- Top of a drone's removable cargo pod. It joins the pod's tub to the carrier frame by which the pod hangs.
- Datum: the middle of the carrier's opening, on its underside.
- The carrier is 149 mm wide and 284 long. Its magnet pads hang 3 mm below the datum, within 120 x 266 mm with corners of radius 11.
- M3 inserts in the carrier: ±68 mm across, 108 ahead and 84 aft.
- The aircraft's rails pass 0.5 mm above the datum, 75 to 90 mm out.
- The tub's rim is 17.5 mm below: 121 to each side, 228 ahead, 287 aft, widest 38 ahead.
- Strips 1.2 mm thick, glued inside, lap the rims of deck and tub. They reach 7 mm up the deck and are glued to the cross beams.
- Two cross beams under the deck share the load, about 100 N in a 3 g landing.
- Rain and sun. Yearly need: 50.

This is a shallow dish, 17.5 mm deep, with a flat top, so it is vacuum-formed in ABS and its openings are routed afterwards.

The flat top is 208 mm across at its widest. It gives the whole carrier a level seat and stays 0.5 mm under the rails. From there the edge rounds down to the tub's rim.

The mouth is 122 x 268 mm with corners of 12 mm, 1 mm clear of the pads that hang through it. Beside the mouth 13.5 mm of deck remains under the carrier, and 8 mm at each end, for glue.

Four 3.4 mm holes take M3 screws, which clamp the joint while the glue sets and back it up later. The wall is 1.1 mm. That is thin for 100 N on a flat sheet, but the cross beams carry the load to the carrier.

CAD program (CadQuery, mm):

```python
"""Pod deck, in the aircraft's frame: x to port, y aft, z up. The brief's datum is at (0, -72, 307.5)."""

import math
import cadquery as cq

SEAM = 0.095  # each rim of a formed shell stops this short of its parting
POD_Z, DECK_Z, POD_WALL = 290, 307.5, 1.1
POD_DECK = [(POD_Z, 121, -300, 215, -110, 3, 2.8), (298, 119, -298, 213, -110, 3, 2.8), (304, 114, -293, 208, -110, 3, 2.8),
            (DECK_Z, 104, -283, 198, -110, 3, 2.8)]
POD_MOUTH = (122, 268)
POD_MOUTH_Y = -72
CARRIER_SCREWS = [(x, y) for x in (-68, 68) for y in (-180, 12)]


def eased(rows, count):
    """Rows at even steps on curves that pass through the given ones and never overshoot them."""
    steps = [math.hypot(b[0] - a[0], max(abs(v - u) for u, v in zip(a[1:4], b[1:4]))) for a, b in zip(rows, rows[1:])]
    rates = [[(v - u) / h for u, v in zip(a, b)] for a, b, h in zip(rows, rows[1:], steps)]
    slopes = [rates[0], *([2 * p * q / (p + q) if p * q > 0 else 0 for p, q in zip(a, b)] for a, b in zip(rates, rates[1:])), rates[-1]]
    out = []
    for i in range(count):
        s, k = i * sum(steps) / (count - 1), 0
        while k < len(steps) - 1 and s > steps[k]:
            s, k = s - steps[k], k + 1
        t, h = s / steps[k], steps[k]
        out.append([(1 + 2 * t) * (1 - t) ** 2 * a + t * (1 - t) ** 2 * h * p + t * t * (3 - 2 * t) * b + t * t * (t - 1) * h * q
                    for a, b, p, q in zip(rows[k], rows[k + 1], slopes[k], slopes[k + 1])])
    return out


def with_slopes(rows):
    """Each row with the rate at which its sizes change along the first column."""
    pairs = [(rows[max(k - 1, 0)], rows[min(k + 1, len(rows) - 1)]) for k in range(len(rows))]
    return [(row, [(v - u) / (b[0] - a[0]) for u, v in zip(a, b)]) for row, (a, b) in zip(rows, pairs)]


def row_at(rows, place):
    """The row at a place along the first column, in a straight line between its neighbours."""
    k = min(max(sum(row[0] <= place for row in rows) - 1, 0), len(rows) - 2)
    a, b = rows[k], rows[k + 1]
    return [u + (v - u) * (place - a[0]) / (b[0] - a[0]) for u, v in zip(a, b)]


def arch(centre, half, reach, power):
    """Half a superellipse from +x to -x that bulges by the vector reach."""
    centre, reach = cq.Vector(centre), cq.Vector(reach)
    turns = [k * math.pi / 200 for k in range(201)]
    rise = [math.sin(t) ** (2 / power) if 0 < k < 200 else 0 for k, t in enumerate(turns)]
    fine = [(half * math.copysign(abs(math.cos(t)) ** (2 / power), math.cos(t)), r * reach.Length) for t, r in zip(turns, rise)]
    run = [0]
    for a, b in zip(fine, fine[1:]):
        run.append(run[-1] + math.dist(a, b))
    spots = [row_at([(s, *p) for s, p in zip(run, fine)], run[-1] * k / 16) for k in range(17)]
    points = [centre + cq.Vector(x, 0, 0) + reach.normalized() * r for _, x, r in spots]
    ways = [reach.normalized() * (way * run[-1] / 16) for way in (1, -1)]
    return cq.Edge.makeSpline(points, tangents=ways, parameters=list(range(17)), scale=False)


def pod_wires(inset):
    """Plan outlines of the pod's deck, from the parting on."""
    rows, wires = with_slopes(eased(POD_DECK, 8)), []
    for k, ((z, half, front, rear, widest, ahead, behind), slopes) in enumerate(rows):
        lift = inset * (1 if k == len(rows) - 1 else abs(slopes[1]) / math.hypot(1, slopes[1]) if k else 0)
        d_half, d_front, d_rear = (inset * math.hypot(1, s) - lift * abs(s) for s in slopes[1:4])
        centre = (0, widest, z - lift)
        wires.append(cq.Wire.assembleEdges([
            arch(centre, half - d_half, (0, front + d_front - widest, 0), ahead),
            arch(centre, half - d_half, (0, rear - d_rear - widest, 0), behind),
        ]))
    return wires


def pod_body(inset=0.0):
    return cq.Workplane(obj=cq.Solid.makeLoft(pod_wires(inset)))


def pod_shell():
    seam = cq.Workplane("XY", origin=(0, 0, POD_Z)).box(400, 800, 2 * SEAM)
    return pod_body().cut(pod_body(POD_WALL)).cut(seam)


mouth = (
    cq.Workplane("XY", origin=(0, POD_MOUTH_Y, DECK_Z))
    .box(*POD_MOUTH, 6)
    .edges("|Z")
    .fillet(12)
)
screws = (
    cq.Workplane("XY", origin=(0, 0, DECK_Z - 3))
    .pushPoints(CARRIER_SCREWS)
    .circle(3.4 / 2)
    .extrude(6)
)
deck = pod_shell().cut(mouth).cut(screws)

result = deck
```
